Where a 6.2 mm encoder lead leaves a motor's cover, this part presses a rubber bush onto lead and cover, against water jets and a 50 N pull. The lead stands square on a flat seat, 23 mm wide, that slopes; measured from the lead's axis, the seat runs 9.6 mm up the slope and 6 mm down. A pocket opens in the seat round the lead, from 6.3 mm up to 3.8 mm down; it is 12 mm wide, and 17.5 mm from 3 mm up. The bush has a flange 1 mm thick and 20.2 mm wide, from 8.4 mm up to 5.8 mm down, and above it a cone that narrows from 8.8 to 8 mm at 4 mm above the seat. Under the bush, flush with the seat, lies a hexagonal ferrule crimped on the lead, 8.2 mm across flats. Pilot holes of 1.7 mm, 6 mm deep, lie 8.2 mm to either side of the lead. Stay within 9.5 mm down the slope and 6 mm above the seat. Yearly need: 100,000.

The part has to squeeze rubber by a set amount, however hard its screws are driven. It is moulded in glass-filled PBT, stiff enough at 4 mm thickness, with its recess and holes drawn along the lead's axis.

A recess 0.8 mm deep takes the 1 mm flange, a squeeze of a fifth on the land round the seat's pocket, which gives the displaced rubber room. Round it, on three sides, a 1 mm rim lands on the seat and stops further squeeze; the foot side is open. The bore is a cone from 8.3 to 7.5 mm, 0.25 mm tighter than the bush all round, so closing the clamp wedges the rubber onto the lead. The bore's narrow end is also smaller than the 8.2 mm ferrule, which can't be pulled through.

Two 2.2 × 8 tapping screws hold it, with 5 mm in the pilot holes. Their heads are sunk 1 mm, which leaves 2.2 mm of plastic under them. A nose runs 3 mm past the seat's foot.

CAD program (FreeCAD, mm):

```python
"""Lead clamp. In the seat's frame: z along the lead, y down the slope."""

import math
import FreeCAD as App
import Part
from FreeCAD import Vector


def lean(height, degrees):
    return height * math.tan(math.radians(degrees))


SIDE = 60
FLANGE_T = 6.5
FRAME_L = 88
REAR_T = 4.5
FRAME_END = FLANGE_T + FRAME_L
COVER_Z = FRAME_END + REAR_T
DRAFT = 1
GASKET_ROOM = 0.8
OUTLET_SLOPE = 28
RIDGE_Z = 112.8
SEAT_UP = 9.6  # from the lead to the ridge
SEAT_DOWN = (RIDGE_Z - COVER_Z) / math.cos(math.radians(OUTLET_SLOPE)) - SEAT_UP
CLAMP_W, CLAMP_H, CLAMP_STOP_W, CLAMP_SCREW_X, CLAMP_HOLE = 22.6, 4, 1, 8.2, 2.4
CLAMP_NOSE = (9, 2.7)
CLAMP_ROUND = 0.4
CLAMP_SINK_D = 4.4
CLAMP_SINK = 1
BUSH_FOOT_D, BUSH_TOP_D, BUSH_SQUEEZE = 8.8, 8, 0.25


def clamp_underside():
    """(y, z) corners of the lead clamp's underside, down the slope."""
    return [(-SEAT_UP, 0), (SEAT_DOWN, 0), (SEAT_DOWN + 0.2, 1), CLAMP_NOSE]


def clamp_recess(inset=0, run_out=1):
    """The room for the bush's flange, open toward the seat's foot. The rim on its other three sides bears on the seat, and limits the squeeze."""
    rim = CLAMP_STOP_W + inset
    x = CLAMP_W / 2 - rim
    y = rim - SEAT_UP
    foot = SEAT_DOWN + run_out
    r = 0.7 - inset
    m = r * (1 - math.sqrt(0.5))
    return Part.Wire([
        Part.LineSegment(Vector(-x, foot, 0), Vector(-x, y + r, 0)).toShape(),
        Part.Arc(Vector(-x, y + r, 0), Vector(-x + m, y + m, 0), Vector(-x + r, y, 0)).toShape(),
        Part.LineSegment(Vector(-x + r, y, 0), Vector(x - r, y, 0)).toShape(),
        Part.Arc(Vector(x - r, y, 0), Vector(x - m, y + m, 0), Vector(x, y + r, 0)).toShape(),
        Part.LineSegment(Vector(x, y + r, 0), Vector(x, foot, 0)).toShape(),
        Part.LineSegment(Vector(x, foot, 0), Vector(-x, foot, 0)).toShape(),
    ])


def prism(points, along):
    return Part.Face(Part.makePolygon(points + points[:1])).extrude(along)


profile = clamp_underside() + [
    (CLAMP_NOSE[0] - 0.2, CLAMP_NOSE[1] + 0.5),
    (SEAT_DOWN, CLAMP_H),
    (lean(CLAMP_H, OUTLET_SLOPE) - SEAT_UP, CLAMP_H),
    (0.05 - SEAT_UP, 1.2),
]
clamp = prism([Vector(-CLAMP_W, y, z) for y, z in profile], Vector(2 * CLAMP_W, 0, 0))

# drafted sides
foot_x = CLAMP_W / 2
top_x = foot_x - lean(CLAMP_H, 2 * DRAFT)
sides = [(-foot_x, 0), (foot_x, 0), (top_x, CLAMP_H), (-top_x, CLAMP_H)]
clamp = clamp.common(prism([Vector(x, -SIDE / 2, z) for x, z in sides], Vector(0, SIDE, 0)))

clamp = clamp.makeFillet(CLAMP_ROUND, [
    edge for edge in clamp.Edges
    if abs(edge.CenterOfMass.x) > 1 and edge.CenterOfMass.z > CLAMP_H / 2 + 0.5
])

recess_top = clamp_recess(lean(GASKET_ROOM, 2 * DRAFT)).translated(Vector(0, 0, GASKET_ROOM))
clamp = clamp.cut(Part.makeLoft([clamp_recess(), recess_top], True, True))

clamp = clamp.cut(Part.makeCone(BUSH_FOOT_D / 2 - BUSH_SQUEEZE, BUSH_TOP_D / 2 - BUSH_SQUEEZE,
                                CLAMP_H - GASKET_ROOM, Vector(0, 0, GASKET_ROOM)))
for x in (-CLAMP_SCREW_X, CLAMP_SCREW_X):
    clamp = clamp.cut(Part.makeCone(CLAMP_HOLE / 2 + 0.1, CLAMP_HOLE / 2,
                                    CLAMP_H - GASKET_ROOM, Vector(x, 0, GASKET_ROOM)))
    clamp = clamp.cut(Part.makeCylinder(CLAMP_SINK_D / 2, CLAMP_SINK, Vector(x, 0, CLAMP_H - CLAMP_SINK)))

result = clamp
Part.show(result)
```
